This wheel picks up the drive low in a servo's gearbox and hands it on near the top. Zero is the underside of its teeth.

Driver: a steel pinion with 12 teeth, module 0.3, 20 degrees, shift +0.45, 9.15 mm away, from -0.4 to 1.7 mm; ratio 49 to 12. Driven: a steel pinion on this wheel's own axis. Its 2.82 mm spigot, 2.6 mm long, is fixed into the wheel from above, and its teeth must start at 6.6 mm.

The axis pin stands on a fixed boss that rises under the wheel: 7 mm across up to 1.0 mm, there 0.3 mm off the axis, then 3.7 mm across up to 3.95 mm. The wheel assembly rests on that boss. Beside it, 9.15 mm away, turns a gear 6.2 mm across, and a larger wheel sweeps over this one at 7.0 mm.

Worst torque is 91 mN m, greased. Moulded centres vary slightly, and the mesh must stay free. Make 300,000 a year.

The boss stands where a normal hub would be, so the hub becomes a cup over it. A recess 8.5 mm wide and 4 mm deep clears the boss's 7 mm foot. The outside is 10.5 mm, which leaves a 1 mm wall and 0.8 mm to the gear alongside.

The hub ends at 6.6 mm. That starts the upper pinion's teeth at the right level, 0.4 mm under the wheel above. Between recess and top remain 2.6 mm of solid brass, the full length of the spigot, bored 2.80 mm for a 0.02 mm press.

There are 49 teeth, shifted -0.45 to match the driver and thinned by 0.04 mm against binding. The tooth force is 91 / 7.35 = 12 N, which a 1.3 mm face bears easily in brass.

C360 suits the deep turning and the hobbing. The hub is smaller than the tooth root, so the hob runs out above it.

The part in build123d (millimetres):

```python
"""Wheel B."""

from math import acos, cos, pi, radians, sin, tan
from build123d import *

LEAD_IN = 0.2
STAGE_B = (0.3, 12, 49, 0.45)
PRESSURE_ANGLE = 20
THINNING = 0.012
WHEEL_THINNING = 0.04


def wheel_of(stage):
    return stage[0], stage[2], -stage[3]


def tip_radius(module, teeth, shift):
    return module * (teeth / 2 + shift + 1)


B_FACE = 1.3
B_HUB_D = 10.5
B_HUB = 6.6
B_RECESS_D, B_RECESS = 8.5, 4
B_SPIGOT_D = 2.8
BREAK = 0.15
UP = (Align.CENTER, Align.CENTER, Align.MIN)


def level(z):
    return Plane.XY.offset(z)


def polar(radius, angle):
    return radius * cos(angle), radius * sin(angle)


def circles(builder, z, diameter):
    """The round edges of that diameter at height z."""
    return builder.edges().filter_by(GeomType.CIRCLE).filter_by(lambda e: abs(e.arc_center.Z - z) < 1e-3 and abs(2 * e.radius - diameter) < 0.08)


def gear_outline(z, module, teeth, shift, thinning=THINNING):
    """Involute teeth at height z, the first one on +x."""
    pitch, pressure = module * teeth / 2, radians(PRESSURE_ANGLE)
    base, root, tip = pitch * cos(pressure), pitch + module * (shift - 1.25), tip_radius(module, teeth, shift)
    foot, thick = max(root, base), module * (pi / 2 + 2 * shift * tan(pressure)) - thinning
    flank = [(r, thick / (2 * pitch) + tan(pressure) - pressure - tan(acos(base / r)) + acos(base / r)) for r in (foot, (foot + tip) / 2, tip)]
    step, heel, land = 2 * pi / teeth, flank[0][1], flank[2][1]
    with BuildLine() as tooth:
        for side in (-1, 1):
            ThreePointArc(*[polar(r, side * half) for r, half in flank])
            if foot > root:
                Line(polar(root, side * heel), polar(foot, side * heel))
        ThreePointArc(polar(tip, -land), polar(tip, 0), polar(tip, land))
        ThreePointArc(polar(root, heel), polar(root, step / 2), polar(root, step - heel))
    with BuildSketch(level(z)) as plan:
        make_face([place * edge for place in PolarLocations(0, teeth).local_locations for edge in tooth.edges()])
    return plan.sketch


stage = STAGE_B
face = B_FACE
bore = B_SPIGOT_D
hub_d = B_HUB_D
hub = B_HUB
recess_d = B_RECESS_D
recess = B_RECESS

with BuildPart() as gear:
    extrude(gear_outline(0, *wheel_of(stage), WHEEL_THINNING), face)
    if hub:
        Cylinder(hub_d / 2, hub, align=UP)
        chamfer(circles(gear, hub, hub_d), LEAD_IN)
    if recess:
        Cylinder(recess_d / 2, recess, align=UP, mode=Mode.SUBTRACT)
    Hole(bore / 2)
    chamfer(circles(gear, hub or face, bore), BREAK)

result = gear.part
```
